Behind the robot's nose, an ultrasonic sensor and a small camera have to look straight ahead from one support. Datum: the chassis plate's top, at the middle of the plane on which the sensor's back rests; z up, y rearward.
- Chassis: two M3 threads at x ±30, y 16.
- Sensor: in front of the plane, centred at z 70, body 46 x 20, M2 screws at x ±29. Its plug points back and needs 15 mm.
- Camera: behind, at z 18, with a 17.4 mm barrel pointing forward. Its 2.9 mm screws at x ±21 run on into a plastic surround in front.
- Room: a scanner stand begins at y 31, a plate at z 112.

The devices weigh under 100 g together. Indoors, damp at times. 1,000 a year.

Both devices share one upright plane and the chassis is level, so a single angle does the job: laser-cut 2 mm DC01 with one bend, zinc plated against damp.

The upright is 80 wide and 83 high. That backs the sensor's whole body, which ends at z 80, and leaves 10 mm of steel outside its screw holes. The foot runs back 23 mm, 8 short of the scanner stand.

A 16 mm hole at z 70 passes the sensor's plug, and an 18 mm hole at z 18 the camera's barrel. The camera's screws go through 3.4 mm holes into the surround, so one pair holds both. The sensor's M2 threads are cut in the sheet itself: 2 mm gives five turns, enough for so light a part, and saves two nuts. The top corners are rounded to 4 mm.

The part in build123d (millimetres):

```python
"""Nose bracket."""

from build123d import *

STEEL = 3
PAD_Z = 96
PAN_Z = PAD_Z + STEEL
CLEAR = {2: 2.4, 3: 3.4, 4: 4.5, 5: 5.5, 6: 6.6, 8: 9}  # ISO 273, medium
BRACKET_T = 2
SONAR_Z = 169
SONAR_D = 16
INSERT_Z = 117
LENS_D = 18
END_FOOT = 23
END_SCREW_IN = 16
NOSE_W, NOSE_H, NOSE_SCREWS, SONAR_EARS, INSERT_BOSSES = 80, 83, 60, 58, 42
SIDES = (1, -1)


def grid(span, centre=(0, 0)):
    """The two or four corners of a centred hole pattern."""
    return list(dict.fromkeys((centre[0] + i * span[0] / 2, centre[1] + j * span[1] / 2) for j in (-1, 1) for i in SIDES))


def beside(points, distance):
    """An open polyline moved to its left."""
    points = [Vector(*p) for p in points]
    normals = [Vector(a.Y - b.Y, b.X - a.X).normalized() for a, b in zip(points, points[1:])]
    return [p + (m + n) * (distance / (1 + m.dot(n))) for p, m, n in zip(points, [normals[0], *normals], [*normals, normals[-1]])]


def bent(thickness, *corners):
    """Section of a bent sheet that lies left of the corners; the inner radius is one thickness."""
    near, far = [Vector(*c) for c in corners], beside(corners, thickness)
    with BuildSketch() as section:
        Polygon(*near, *far[::-1], align=None)
        for k in range(1, len(near) - 1):
            turns_left = (near[k] - near[k - 1]).cross(near[k + 1] - near[k]).Z > 0
            for corner, outer in ((near[k], turns_left), (far[k], not turns_left)):
                fillet(section.vertices().sort_by_distance(corner)[0], thickness * (1 + outer))
    return section.sketch


def circles(d, points):
    with BuildSketch() as pattern:
        with Locations(*points):
            Circle(d / 2)
    return pattern.sketch


def end_bracket(width, screws):
    """An angle whose outer face looks to -y."""
    with BuildPart() as bracket:
        extrude(Plane.YZ * bent(BRACKET_T, (0, NOSE_H), (0, 0), (END_FOOT, 0)), width / 2, both=True)
        fillet(bracket.edges().filter_by(Axis.Y).group_by(Axis.Z)[-1], 4)
        extrude(circles(CLEAR[3], grid((screws, 0), (0, END_SCREW_IN))), BRACKET_T, mode=Mode.SUBTRACT)
    return bracket.part


low, high = (0, INSERT_Z - PAN_Z), (0, SONAR_Z - PAN_Z)
with BuildPart() as bracket:
    add(end_bracket(NOSE_W, NOSE_SCREWS))
    for d, points in ((LENS_D, [low]), (CLEAR[3], grid((INSERT_BOSSES, 0), low)), (SONAR_D, [high]), (2, grid((SONAR_EARS, 0), high))):
        extrude(Plane.XZ * circles(d, points), -BRACKET_T, mode=Mode.SUBTRACT)

result = bracket.part
```
